Job: carry and drive a scrubbing disc that a cleaner pulls off by hand, without tools.
Datum: the disc's seating face, z up along the shaft.
- Gearbox shaft: 14 mm, with a 5 x 5 x 20 parallel key. Its shoulder is at z 18 and its end at z −7, with an M5 thread in the end.
- Disc: a flat steel ring, 30 bore and 80 outside, with three 9 mm holes on a 62 circle and room below them.
- Torque 7 N m rated, 14 N m peak, either way.
- The disc weighs 0.58 kg and must hang on when lifted.
- Wet, with detergent.
- 400 a year, two to a machine.

Holding and driving are separate jobs here. Three 10 mm magnets hold the steel ring, so a straight pull frees it. Three M5 screw heads stand out of the face into the ring's 9 mm holes and take the torque: 14 / 0.031 / 3 = 150 N each at peak.

The body is round, so I turn it from 6061-T6 bar, broach the keyway and anodise it. A 29.6 mm spigot with a chamfered end centres the ring's 30 mm bore. The 78 mm flange is 8 mm thick, enough for 8 mm of thread and for magnet pockets 3 mm deep.

The hub is 26 mm long, from z −8 to 18. That is 1 mm past the shaft's end, so a washer under the end screw clamps the hub and not the shaft. At peak the key presses with 14 / 0.007 = 2,000 N on about 30 mm², or 67 MPa, which the alloy takes.

The model, in build123d:

```python
"""Brush hub. Three magnets hold the brush and three screw heads drive it, so that it pulls off by hand."""

import math
from build123d import *

COUPLING_D = 14
BRUSH_PCD = 62
CUT = Mode.SUBTRACT


def outline(corners):
    """A face through corners (x, y) or (x, y, radius)."""
    face = Face(Wire.make_polygon([corner[:2] for corner in corners]))
    for x, y, radius in (corner for corner in corners if len(corner) == 3):
        face = face.fillet_2d(radius, [min(face.vertices(), key=lambda v: math.hypot(v.X - x, v.Y - y))])
    return face


def polar(d, count, start=45):
    return [(d / 2 * math.cos(a), d / 2 * math.sin(a)) for a in (math.radians(start + 360 * k / count) for k in range(count))]


def circles(centres, d, mode=CUT):
    with Locations(*centres):
        Circle(d / 2, mode=mode)


def turned(profile):
    """A solid about z through (diameter, z) or (diameter, z, radius)."""
    return Solid.revolve(Plane.XZ * outline([(d / 2, *rest) for d, *rest in profile]), 360, Axis.Z)


with BuildPart() as hub:
    add(turned(((COUPLING_D, -8), (27.6, -8), (29.6, -7), (29.6, 0), (78, 0), (78, 7.5), (77, 8), (34, 8, 1), (34, 17.5), (33, 18), (COUPLING_D + 1, 18), (COUPLING_D, 17.5))))
    with BuildSketch(Plane.XY.offset(-8)):
        Rectangle(COUPLING_D / 2 + 2.3, 5, align=(Align.MIN, Align.CENTER))  # DIN 6885
        circles(polar(BRUSH_PCD, 3, 60), 5, Mode.ADD)
    extrude(amount=26, mode=CUT)
    add([Pos(x, y) * turned(((0, 0), (10.1, 0), (10.1, 3), (0, 6))) for x, y in polar(BRUSH_PCD, 3, 0)], mode=CUT)

result = hub.part
```
